- Collects rinse water under the bowl of a wafer dryer and leads it to the drain. The water's purity is measured downstream, so no puddles and no ions.
- Positions are from the bowl's axis and mouth; the axis falls 10 degrees to the rear.
- Bowl: 2 mm 316L, 290 mm outside, open at the bottom over a width of 76 mm, from 28 to 280 mm behind the mouth.
- Front end: closed by a faceplate whose rear face is 6 mm behind the mouth.
- Rear end: closed by a plate at 280 mm. Its drain has a 36 mm bore, centred 162 mm below the axis.
- Room: a support 38 to 44 mm behind the mouth leaves a slot 90 mm wide, down to 185 mm below the axis.
- Flow about 6 L/min, without pressure; bowl wall at up to 70 °C.
- 80 pieces a year.

Faceplate and rear plate already close the ends, so a plain U channel is enough. I fold it from 2 mm 316L, the bowl's own steel and thickness, so that both sides of the long welds heat alike. It is electropolished with the bowl.

The floor's upper face lies 180 mm below the axis, level with the lowest point of the drain's bore, so no sill holds water back. Over its 274 mm length the floor falls 274 x sin 10° = 48 mm. Inside bend radii of 2 mm leave no sharp corners to hold residue.

At 84 mm outside and 80 mm inside, the walls stand 2 mm clear of the bowl's opening on each side and meet the uncut shell. They are 42.6 mm high, which brings their inner top edges onto the bowl's outside.

The support's slot leaves 3 mm at both sides and under the floor, so the trough carries none of the bowl's weight.

The part in build123d (millimetres):

```python
"""Trough. The origin is the middle of the floor's underside at the front end, 182 below the bowl's axis and 6 behind its mouth; y points up toward the axis, z to the rear."""

import math
from build123d import *

FACE_T = 6
BOWL_BORE = 286
BOWL_WALL = 2
BOWL_L = 280
BOWL_R = BOWL_BORE / 2 + BOWL_WALL
TROUGH_W = 84
TROUGH_LOW = -182


def channel(w, h, t, plane):
    """The section of a sheet bent to a U that stands on the origin, inside radius t."""
    with BuildSketch(plane) as section:
        with Locations((0, h)):
            RectangleRounded(w, 2 * h, 2 * t)
            RectangleRounded(w - 2 * t, 2 * (h - t), t, mode=Mode.SUBTRACT)
            Rectangle(w, h, align=(Align.CENTER, Align.MIN), mode=Mode.SUBTRACT)
    return section.sketch


top = -math.sqrt(BOWL_R**2 - (TROUGH_W / 2 - BOWL_WALL) ** 2)
with BuildPart() as trough:
    extrude(channel(TROUGH_W, top - TROUGH_LOW, BOWL_WALL, Plane.XY), BOWL_L - FACE_T)

result = trough.part
```
